The upper left side of the robot's pink dress needs a removable cover, giving access to circuit boards and belts while the head stays on.

Datum: the robot's upright axis and the floor; bearings from the front toward the left.

- Outside radius 160, from a front edge 63 mm ahead of the axis round to bearing 145.7.
- It stands on a skirt at height 212, whose tongue rises to 218 between radius 154.2 and 156.7.
- At height 585 the dress turns in to a white torso of radius 141, whose front piece runs back to bearing 76 and up to the deck. A deck's underside is at 591.
- M4 screws enter radially at bearings 100 and 133, at heights 226 and 572, into seats at radius 154. The upper seats hang from the deck, and the stacked heights may be 2 mm out either way.
- Apron ears reach in behind the front edge, up to height 342.

Hands will lean on it. Ten a year, and nothing over 400 mm long can be made.

The cover is a tall curved shell with a turned-in top, so I sinter it in PA12, upright, and paint it. It is 377 mm tall, inside the 400 mm limit.

The wall is 3 mm. A ledge at the top, an end wall at the rear and another along the front edge stiffen it like a shallow box. The front wall starts only at height 350, to leave room for the apron's ears below. At the top, a collar of radius 141 continues the white torso's line and ends at 589, 2 mm under the deck.

The lower screws have round holes and fix the panel's height on the skirt. The upper holes are slots, 4 mm longer than wide, so they take up 2 mm either way. All four screw heads bear at radius 157.5 in sunk seats. Bosses behind them reach in to the seats at 154, so tightening does not bend the wall. The panel pulls off sideways.

CAD program (build123d, mm):

```python
"""Left side panel."""

import functools
import math
from build123d import *

PINK_R = 160
WHITE_R = 141
WALL = 3
SHOULDER_Z = 585
SILL_Z = 212  # the pink sides are parted here to fit the printer
PANEL_Y = -63  # front faces of the side panels
LIP_R = WHITE_R + 0.5
FRONT_HALF = 76
JAMB_AT = 145.7
PANEL_PLAY = 2  # the side panels stand on the skirts, and may be this much taller or shorter
TOP_LUG_R = 131
SIDE_LUGS_AT = (100, 133)
PANEL_SEAT_R, PANEL_LUG_R, PANEL_SCREWS_Z = 157.5, 154, (226, 572)  # sunk screws behind the widest point
SHEET = 3
BELT_DECK_Z = 348
POST_TOP = 591
LOWER_BOW = (316, 330, BELT_DECK_Z - SHEET)
CLEAR = {2.2: 2.6, 2.5: 2.9, 2.9: 3.4, 3: 3.4, 3.5: 4, 4: 4.5, 5: 5.5, 8: 9}  # clearance holes
UP = (0, 0, 1)
UNDER = (Align.CENTER, Align.CENTER, Align.MAX)
CUT = Mode.SUBTRACT
SIDES = (1, -1)


def seat(point, outward):
    """Where a screw's head bears: z points out of the work."""
    return Location(Plane(origin=point, z_dir=outward))


def sunk(places, depth):
    return [place * Pos(0, 0, -depth) for place in places]


def polar(r, bearing, z=0):
    return Vector(r * math.sin(math.radians(bearing)), -r * math.cos(math.radians(bearing)), z)


def radial(r, bearing, z):
    return seat(polar(r, bearing, z), polar(1, bearing))


def panel_seats(side, z, r=PANEL_SEAT_R):
    return [radial(r, side * a, z) for a in SIDE_LUGS_AT]


def top_seats(bearings, z=POST_TOP):
    return [seat(polar(TOP_LUG_R, a, z), UP) for a in bearings]


PANEL_SEATS = [place for side in SIDES for z in PANEL_SCREWS_Z for place in panel_seats(side, z)]


def holes(places, d, depth, above=0):
    with Locations(*sunk(places, -above)):
        Cylinder(d / 2, depth + above, align=UNDER, mode=CUT)


def bosses(places, d, length):
    with Locations(*places):
        Cylinder(d / 2, length, align=UNDER)


def block(x0, x1, y0, y1, z0, z1, mode=Mode.ADD):
    with Locations(((x0 + x1) / 2, (y0 + y1) / 2, (z0 + z1) / 2)):
        Box(abs(x1 - x0), abs(y1 - y0), abs(z1 - z0), mode=mode)


def sector(r0, r1, a0, a1, z):
    """Part of a ring, between two bearings."""
    with BuildSketch(Plane.XY.offset(z)) as s:
        with BuildLine():
            for r in (r0, r1):
                ThreePointArc(*(polar(r, a) for a in (a0, (a0 + a1) / 2, a1)))
            for a in (a0, a1):
                Line(polar(r0, a), polar(r1, a))
        make_face()
    return s.sketch


def arc_wall(r0, r1, a0, a1, z0, z1, mode=Mode.ADD):
    extrude(sector(r0, r1, a0, a1, z0), amount=z1 - z0, dir=UP, mode=mode)


def slot(plane, centre, length, width, angle, depth):
    with BuildSketch(plane) as s:
        with Locations(centre):
            SlotOverall(length, width, rotation=angle)
    extrude(s.sketch, amount=depth, mode=CUT)


INNER_R = PINK_R - WALL


def shoulder(bottom, a0, a1, cut_front=False):
    """A piece of the pink wall, with the rounded ledge that turns in to the white torso."""
    with BuildPart() as p:
        arc_wall(LIP_R, PINK_R, a0, a1, bottom, SHOULDER_Z)
        if cut_front:
            block(0, PINK_R, -PINK_R, PANEL_Y, bottom, SHOULDER_Z, CUT)
        outer = [e for e in p.edges() if math.hypot(*tuple(e @ 0.5)[:2]) > PINK_R - 0.1]
        fillet([e for e in outer if (e @ 0.5).Z > SHOULDER_Z - 0.1 or cut_front and e.length > 300], 2.5)
    return p.part


def collar(a0, a1, top, bearings=()):
    """The collar under the top deck. Bearings would add lugs for screws that come down through the deck; this panel has none."""
    arc_wall(WHITE_R - WALL, WHITE_R, a0, a1, SHOULDER_Z - WALL, top)
    arc_wall(WHITE_R - WALL, LIP_R + 1, a0, a1, SHOULDER_Z - WALL, SHOULDER_Z)
    for a in bearings:
        arc_wall(TOP_LUG_R - 6, WHITE_R - 1, a - 3, a + 3, POST_TOP - 12, POST_TOP)
        holes(top_seats([a]), 5, 10)


@functools.cache
def make_left_side_panel():
    flange_z = LOWER_BOW[1] + 20
    with BuildPart() as room:
        arc_wall(WHITE_R - 5, INNER_R, 50, JAMB_AT - 1.2, SILL_Z, SHOULDER_Z - WALL)
        block(0, PINK_R, -PINK_R, PANEL_Y + WALL, flange_z, SHOULDER_Z, CUT)
    with BuildPart() as p:
        add(shoulder(SILL_Z, 55, JAMB_AT, cut_front=True))
        add(room.part, mode=CUT)
        collar(FRONT_HALF + 0.3, JAMB_AT, POST_TOP - PANEL_PLAY)
        lower, upper = PANEL_SEATS[:2], PANEL_SEATS[2:4]  # it comes off sideways, for the boards and belts; the upper holes are slots
        bosses(sunk(lower, -1.5), 13, PANEL_SEAT_R + 1.5 - PANEL_LUG_R)
        bosses(sunk(upper, -1.5), 13 + 2 * PANEL_PLAY, PANEL_SEAT_R + 1.5 - PANEL_LUG_R)
        holes(lower, CLEAR[4], WALL + 1)
        holes(lower, 8.4, 0, above=5)
        for place in upper:
            for d, depth in ((CLEAR[4], -WALL - 1), (8.4, 5)):
                slot(Plane(origin=place.position, x_dir=UP, z_dir=Plane(place).z_dir), (0, 0), d + 2 * PANEL_PLAY, d, 0, depth)
    return p.part


result = make_left_side_panel()
```
